If a centrifuge's rotor fails, the thin bowl round it will be pierced. This part surrounds the bowl and must keep the pieces in the machine. Heights are from the steel plate it stands on; x and y are from the rotor's axis.

- Worst fragment: a loaded carrier of 1.2 kg, its mass 87 mm from the axis at 4,500 rpm. That is 41 m/s, or 1 kJ.
- At speed the carriers fill the heights from 41 to 142 mm.
- The foamed bowl, 345 mm across, is lowered in from above with its pipes attached.
- Two pipes, 25 mm across with their lagging, leave toward +x: at y 48, height 149.3, and at y −35, height 163.3.
- The plate reaches 181 mm from the axis at the sides; the cabinet's deck is at 178.8.
- Humid air. 600 a year.

A closed steel ring takes a hit from any side by stretching, so I want a ductile steel and no bolted joint. The ring is 4.76 mm S235: a strip is laser-cut with its notches, rolled, welded at the seam and then welded to the plate. The radius is 37 times the thickness, so it rolls easily. Powder coat keeps off rust.

The inside is 348 mm, which leaves 1.5 mm round the foam. A rolled and welded ring of this size can be 1 mm off a true circle, so with an inside of 346 mm, and 0.5 mm round the foam, the bowl could jam on its way in. The seam is ground flush on the inside. The ring ends 2.2 mm short of the plate's edge at the two sides, so it is welded to the plate from outside, clear of these two places. The height is 155.3 mm, 13 mm above the carriers' upper edge.

The pipes come down with the bowl, so their notches are open at the top. Each spans 12 degrees, about 36 mm, and ends 2.5 mm below the lagging. The notch at y 48 goes down to 134.3 mm, 7 mm below the carriers' upper edge, and is the weak place. Whether wall and notch hold 1 kJ has to be shown by a burst test.

The model, in CadQuery:

```python
"""Guard ring. Its own z starts on the steel plate, but MAIN_TOP, GUARD_TOP and the notches' heights are counted from the bench."""

import cadquery as cq
from math import cos, radians, sin

PLATE = 4.76
HEAVY = 6.35
FOOT_H = 25
FLOOR = FOOT_H + HEAVY
POST_L = 87
MAIN_TOP = FLOOR + POST_L + HEAVY
GUARD_R = 174  # 1.5 more than the foam's, for a rolled ring can be 1 off a true circle
GUARD_TOP = 280
GUARD_NOTCHES = [(10, 22, 259), (-17.5, -5.5, 273)]  # for the lagged pipes: from and to which angle, counted from +x toward +y, and down to which height above the bench


def polar(r, angle):
    """A point at angle from +y, toward +x."""
    return r * sin(radians(angle)), r * cos(radians(angle))


guard = cq.Workplane("XY").circle(GUARD_R + PLATE).circle(GUARD_R).extrude(GUARD_TOP - MAIN_TOP)
for start, end, z in GUARD_NOTCHES:
    notch = (
        cq.Workplane("XY")
        .workplane(offset=z - MAIN_TOP)
        .polyline([(0, 0), polar(2 * GUARD_R, 90 - start), polar(2 * GUARD_R, 90 - end)])
        .close()
        .extrude(GUARD_TOP)
    )
    guard = guard.cut(notch)

result = guard
```
